The front frame closes the body of an indoor benchtop oven round the chamber's mouth and stops the drawer when it shuts; 2,000 are needed a year. From mid-width, the shut drawer's face and the bench, in mm, it fits between walls at x ±211.5 on a floor 13 high (inner corner radius 1), behind a drawer front that is 20 deep and spans heights 41 to 164; the mouth is 315×100, centred 102 high, and on each side the drawer rails are pushed in through x 184.5 to 198.3, heights 64 to 100. From behind, a gasket reaching x ±181 presses on it, two M4 screws at x ±189.8, height 178, draw the chamber up, and up to 200 N arrives when someone pulls the open drawer; the cover's tongues bear at height 195 and are screwed at x ±170, y 12.

Drawer and rails must pass through this frame, which may also take up to 200 N from behind. I make it from 1.0 mm DC01 steel, laser cut with all its openings, folded three times, welded into the body and powder coated with it.

The wall stands 20 mm behind the drawer's face, so the drawer front shuts flush with the sill's face. Below, the sheet turns forward as a sill at height 40 and then down to the floor; at the top a 15 mm flange turns forward. These folds stiffen the wall, and the flange carries the cover's tongues.

The mouth matches the chamber's 315 x 100 mm. Each rail opening is 17 x 45 mm, which leaves at least 1 mm beside and 2.5 mm above what passes. Between it and the mouth stays a post 26 mm wide, on which the gasket bears. The two lower corners are rounded by 1 mm to clear the bends between floor and walls.

The part in build123d (millimetres):

```python
"""Front frame."""

from build123d import *

FRONT = (0, -1, 0)
UP, DOWN = (0, 0, 1), (0, 0, -1)
SIDES = (1, -1)
CLEAR_M4 = 4.5
WIDTH = 425
HALF = WIDTH / 2
CASE_T, FLANGE = 1, 15
FOOT_H = 12
BASE_Z = FOOT_H + CASE_T
SILL_Z = 40
NOTCH = 20  # depth of the recess above the sill, which takes the drawer front
MOUTH_W, MOUTH_H, MOUTH_Z = 315, 100, 102
PORT_X, PORT_W, PORT_H = 192, 17, 45  # the slides' openings in the posts
FRAME_TOP = 195
TONGUE_X = 170
TONGUE_Y = 12
SLIDE_Z = 80
LINER_X = 162.8
FIBRE = 20
JACKET_X = LINER_X + FIBRE
LEDGE_X = JACKET_X + 7  # the screws that draw the chamber up
DRAW_Z = 178


def seat(at, way):
    """The place of a fastener: where it bears, and the way its head points."""
    return Plane(at, z_dir=way).location


NOSE_SEATS = [seat((s * TONGUE_X, TONGUE_Y, FRAME_TOP - CASE_T), DOWN) for s in SIDES]
DRAW_SEATS = [seat((s * LEDGE_X, NOTCH, DRAW_Z), FRONT) for s in SIDES]


def front_plane(y):
    """Sketches read as (x, z); a positive extrusion goes to the front."""
    return Plane.XZ.offset(-y)


def pierce(seats, d, depth=3):
    with Locations(*seats):
        Hole(d / 2, depth)


def bent(plane, t, *path):
    """Section of a bent strip. The corners (u, v) follow one face, with the metal on their left; a third number is an inside radius other than t."""
    face = [Vector(c[:2]) for c in path]
    lefts = [Vector(UP).cross(b - a).normalized() for a, b in zip(face, face[1:])]
    other = [p + (m + n) * (t / (1 + m.dot(n))) for p, m, n in zip(face, [lefts[0], *lefts], [*lefts, lefts[-1]])]
    with BuildSketch(plane) as section:
        Polygon(*face, *other[::-1], align=None)
        for k in range(1, len(path) - 1):
            r = path[k][2] if len(path[k]) > 2 else t
            outer, inner = (face[k], other[k]) if lefts[k - 1].cross(lefts[k]).Z > 0 else (other[k], face[k])
            fillet(section.vertices().sort_by_distance(inner)[0], r)
            fillet(section.vertices().sort_by_distance(outer)[0], r + t)
    return section.sketch


def mouth(mode=Mode.SUBTRACT, margin=0):
    with Locations((0, MOUTH_Z)):
        RectangleRounded(MOUTH_W + 2 * margin, MOUTH_H + 2 * margin, 2, mode=mode)


t = CASE_T
with BuildPart() as frame:
    extrude(bent(Plane.YZ, t, (NOTCH + t - FLANGE, FRAME_TOP - t), (NOTCH, FRAME_TOP - t), (NOTCH, SILL_Z), (0, SILL_Z), (0, BASE_Z)), HALF - t, both=True)
    fillet(frame.edges().filter_by(Axis.Y).group_by(Axis.Z)[0], t)  # clears the shell's bends
    with BuildSketch(front_plane(NOTCH)):
        mouth(Mode.ADD)
        with Locations(*[(s * PORT_X, SLIDE_Z) for s in SIDES]):
            RectangleRounded(PORT_W, PORT_H, t / 2)
    extrude(amount=-t, mode=Mode.SUBTRACT)
    pierce(NOSE_SEATS + DRAW_SEATS, CLEAR_M4)

result = frame.part
```
